This is the lower shell of a window actuator's motor box, between an aluminium tube and a cover. Splash proof, IP44, in sun; 4,000 a year.

Datum: x along the tube from the box's middle, y up from the tube's middle, z out from its face.
- Tube: 40 mm high; its corners, rounded to 2.5 mm, leave a flat face 35 mm high. Foam gasket 153 x 35 x 1.5, to be squeezed by a third.
- Two M3 screws at (-55, 4) and (-55, -8.5), into rivet nuts whose heads, 7.5 mm wide and 1 mm high, stand on the tube's face.
- Metal gear case: underside at z = 8. Its 8.6 mm feet at (22, 7.5), (42, 7.5), (70, -7.5) and a 16.5 mm spigot at (58, 7.3) must reach the tube.
- Cover: joint at z = 33, outline 160 x 55. A tongue 1 wide and 1.5 high squeezes a 1.5 mm cord to 1 mm.
- M12 cable gland with O-ring, in the end wall at x = -80, y = -12, z = 21.
- Lead grommet at (-40, 10), for a 10 mm hole in a 2 mm wall, seated at z = 9.
- M3 standoff at (-73, 0), from z = 11.

Sun and 4,000 pieces a year point to moulded ASA. The shell starts at the tube's 40 mm height and widens to 54 mm by z = 9, then to 55 mm at the joint with 1 degree of draft.

The gear case's load must not pass through plastic. Its feet stand in 9 mm holes with collars round them up to z = 8, so the case traps the shell while metal rests on metal.

A recess 1 mm deep takes the 1.5 mm gasket and sets its squeeze. The side walls are 3.8 mm thick, to hold a groove 1.3 mm wide for the cord. It is 2.5 mm deep, which leaves 1 mm under the cover's tongue.

The grommet sits on a hollow turret with a 2 mm roof, so the lead has room to bend below it. A boss at x = -73 has a 4 mm hole for the standoff's threaded insert. The gland's hole and its O-ring groove need a slide in the mould; the groove's floor leans with the drafted wall.

CAD program (build123d, mm):

```python
"""Housing base."""

from math import radians, tan
from build123d import *

TUBE_H = 40
RACK = 10
RACK_Y = -3
MODULE = 1
SHIFT = 0.3
INSERT_D = 4
BOX_L = 160
BOX_H = 55
BOX_R = 3.5
SEAM_Z = 33
SHOULDER_Z = 9
WALL, BASE_WALL, DRAFT = 3, 3.8, 1
SLOPE = tan(radians(DRAFT))
SEAL_GROOVE = 1.3
SEAL_GAP = 1
TONGUE_H = 1.5
GASKET_L = 153
GASKET_H = 35
GASKET_SEAT = 1
COVER_SCREW_X = 73
GLAND_Y, GLAND_Z, GLAND_THREAD = -12, 21, 12  # M12 x 1.5
GLAND_X = (SEAM_Z - GLAND_Z) * SLOPE - BOX_L / 2
GLAND_GROOVE = (14.4, 0.8)
WIRE_HOLE, WIRE_HOLE_D = (-40, 10), 10  # wide enough for the lead's plug
TURRET_D, TURRET_BORE, TURRET_TOP, TURRET_ROOF = 17, 12.6, 9, 2  # holds the grommet clear of the lead's plug, which ends just inside the tube
BASE_SCREWS = [(-55, 4), (-55, -8.5)]  # into the tube's rivet nuts
BOSS_TOP = 11
PINION_Z = 12
PINION_R = MODULE * PINION_Z / 2
OUTPUT = (58, RACK_Y + RACK / 2 - MODULE + PINION_R + SHIFT * MODULE)
CASE_Z = 8
BACK_SCREWS, THROUGH_SCREW = [(22, 7.5), (42, 7.5)], (70, -7.5)  # the gear case's feet: two are screwed from behind the tube, one from the cover's side
CASE_SCREWS = [*BACK_SCREWS, THROUGH_SCREW]
FOOT_D = 8.6
SPIGOT_D = 16.5


def level(z):
    return Plane.XY.offset(z)


def box_outline(z, inset=0):
    """The motor box's section at depth z, drafted both ways from the seam."""
    lean = abs(z - SEAM_Z) * SLOPE
    with BuildSketch(level(z), mode=Mode.PRIVATE) as outline:
        RectangleRounded(BOX_L - 2 * (inset + lean), BOX_H - 2 * (inset + lean), max(BOX_R - inset - lean, 1))
    return outline.sketch


def rim_band(wide):
    """A band round the seam, in the middle of the base's wall."""
    with BuildSketch(level(SEAM_Z), mode=Mode.PRIVATE) as band:
        for inset, mode in (((BASE_WALL - wide) / 2, Mode.ADD), ((BASE_WALL + wide) / 2, Mode.SUBTRACT)):
            RectangleRounded(BOX_L - 2 * inset, BOX_H - 2 * inset, BOX_R - inset, mode=mode)
    return band.sketch


def gland_groove():
    """The floor of the O-ring's groove; it leans with the wall."""
    with BuildSketch(Plane((GLAND_X + GLAND_GROOVE[1], GLAND_Y, GLAND_Z), z_dir=(1, 0, SLOPE)), mode=Mode.PRIVATE) as floor:
        Circle(GLAND_GROOVE[0] / 2)
    return floor.sketch


with BuildPart() as base:
    with BuildSketch(mode=Mode.PRIVATE) as back:
        RectangleRounded(BOX_L - 2 * SEAM_Z * SLOPE, TUBE_H, BOX_R - SEAM_Z * SLOPE)
    loft([back.sketch, box_outline(SHOULDER_Z), box_outline(SEAM_Z)], ruled=True)
    with BuildSketch(level(WALL), mode=Mode.PRIVATE) as floor:
        RectangleRounded(BOX_L - 2 * (BASE_WALL + (SEAM_Z - WALL) * SLOPE), TUBE_H - 2, 1)
    loft([floor.sketch, box_outline(SHOULDER_Z - 0.5, BASE_WALL), box_outline(SEAM_Z, BASE_WALL)], ruled=True, mode=Mode.SUBTRACT)
    extrude(rim_band(SEAL_GROOVE), -TONGUE_H - SEAL_GAP, mode=Mode.SUBTRACT)
    with BuildSketch():
        RectangleRounded(GASKET_L + 1, GASKET_H + 1, 2.5)
    extrude(amount=GASKET_SEAT, mode=Mode.SUBTRACT)
    # Collars that the gear case holds down, the grommet's turret, and the standoff's boss
    with BuildSketch(level(WALL)), Locations(*CASE_SCREWS):
        Circle(FOOT_D / 2 + 2)
    extrude(amount=CASE_Z - WALL, taper=DRAFT)
    with BuildSketch(level(WALL)), Locations(THROUGH_SCREW):
        Rectangle(BOX_L / 2 - WALL - THROUGH_SCREW[0], FOOT_D, align=(Align.MIN, Align.CENTER))
    extrude(amount=CASE_Z - WALL, taper=DRAFT)
    with BuildSketch(level(WALL)), Locations(WIRE_HOLE):
        Circle(TURRET_D / 2)
    extrude(amount=TURRET_TOP - WALL, taper=DRAFT)
    with BuildSketch(), Locations(WIRE_HOLE):
        Circle(TURRET_BORE / 2)
    extrude(amount=TURRET_TOP - TURRET_ROOF, taper=DRAFT, mode=Mode.SUBTRACT)
    with BuildSketch(level(WALL)), Locations((-COVER_SCREW_X, 0)):
        Circle(INSERT_D + 0.2)
    extrude(amount=BOSS_TOP - WALL, taper=DRAFT)
    with BuildSketch(level(BOSS_TOP)), Locations((-COVER_SCREW_X, 0)):
        Circle(INSERT_D / 2)
    extrude(amount=-7.5, mode=Mode.SUBTRACT)
    with BuildSketch(level(CASE_Z)), Locations(*CASE_SCREWS):
        Circle(FOOT_D / 2 + 0.2)
    extrude(amount=-CASE_Z, taper=DRAFT, mode=Mode.SUBTRACT)
    with BuildSketch():
        for d, places in ((SPIGOT_D + 1, [OUTPUT]), (3.4, BASE_SCREWS), (WIRE_HOLE_D, [WIRE_HOLE])):
            with Locations(*places):
                Circle(d / 2)
    extrude(amount=TURRET_TOP, mode=Mode.SUBTRACT)
    with BuildSketch(Plane.YZ.offset(-BOX_L / 2)), Locations((GLAND_Y, GLAND_Z)):
        Circle(GLAND_THREAD / 2 + 0.2)
    extrude(amount=BASE_WALL + 1, mode=Mode.SUBTRACT)
    extrude(gland_groove(), WALL, dir=(-1, 0, 0), mode=Mode.SUBTRACT)

result = base.part
```
